This pin couples a tug to its cart. A spring inside it pushes it up; a plate fixed to its foot is pressed down to withdraw it. Heights are in mm above the bay floor, with the pin down.

- Slides in a plain bush, bore 30, from 69 to 129.
- Top at 137 when down, flush with the deck's wear plate; travel 50 up.
- Spring: outside Ø18, standing at 3, and 115 long when the pin is down.
- Lift plate: 6 thick, at 8 to 14, pressed down with up to 740 N, as much as 45 mm beside the pin's axis. It must be removable.
- A stop at 3 lies below the pin; leave about 1 mm.
- The cart can snatch with 4,000 N sideways at the top of the raised pin.
- It must find its way into a catch that isn't quite in line, and last in dust.
- 400 a year.

Bought shafting comes hardened and ground to 30 mm, which is the bush's size and the wearing surface in one. I only turn the ends and drill it.

The pin is 133 mm long. A 19.5 mm bore, 114 mm deep, houses the spring, and the top 19 mm stay solid. Raised, the pin stands 58 mm out of its bush, so the snatch bends it with 232 N m. The hollow section has 2,178 mm³, which makes 107 N/mm², modest for this steel.

The foot is turned down to 25 mm over 10 mm. The lift plate slides on against the shoulder, and a circlip below holds it, so it comes off with pliers. Even at the groove 150 mm² remain, 5 N/mm² under 740 N. Pressed 45 mm off the axis, the plate also bends the foot with 33 N m; the groove's 746 mm³ make that 45 N/mm², so 50 in all, still little for this steel. A 2.5 mm chamfer round the top leads the pin into the catch.

The model, in OpenSCAD:

```openscad
// Tow pin, drawn in its lower position. Ground shafting, hollow for its spring.
// z counts from the floor that the tug drives on; the bay floor lies at SEAT_TOP, 182.

$fn = 96;
eps = 0.01;

EDGE = 0.5;  // lead-in chamfer of turned pieces
DECK_Z = 315;
SEAT_Z = 174;
SEAT_T = 8;
SEAT_TOP = SEAT_Z + SEAT_T;
DECK_PLATE_T = 4;
PIN_D = 30;
PIN_BORE = 19.5;
PIN_STUB = 25;
PIN_SPARE = 1;
PIN_TOP = DECK_Z + DECK_PLATE_T;
ROD_FOOT = 3;
PIN_Z = SEAT_TOP + ROD_FOOT + PIN_SPARE;
LIFT_Z = PIN_Z + 4;
LIFT_T = 6;
PIN_SPRING_L = 115;

CIRCLIP_T = 1.2;
GROOVE_D = 23.9;
GROOVE_W = CIRCLIP_T + 0.1;

PIN_SPRING_Z = SEAT_TOP + ROD_FOOT;
PIN_DEPTH = PIN_SPRING_Z + PIN_SPRING_L - PIN_Z;
PIN_CHAMFER = 2.5;

// The half section of the pin about z, without its bore.
module half_section() {
    shoulder = LIFT_Z + LIFT_T;
    difference() {
        polygon([
            [0, PIN_Z],
            [PIN_STUB / 2 - EDGE, PIN_Z],
            [PIN_STUB / 2, PIN_Z + EDGE],
            [PIN_STUB / 2, shoulder],
            [PIN_D / 2 - EDGE, shoulder],
            [PIN_D / 2, shoulder + EDGE],
            [PIN_D / 2, PIN_TOP - PIN_CHAMFER],
            [PIN_D / 2 - PIN_CHAMFER, PIN_TOP],
            [0, PIN_TOP]
        ]);
        // The groove of a circlip that bears on the face at LIFT_Z and lies below it.
        translate([GROOVE_D / 2, LIFT_Z - GROOVE_W])
            square([GROOVE_D, GROOVE_W]);
    }
}

module pin() {
    difference() {
        rotate_extrude() half_section();
        translate([0, 0, PIN_Z - eps])
            cylinder(d = PIN_BORE, h = PIN_DEPTH + eps);
    }
}

pin();
```
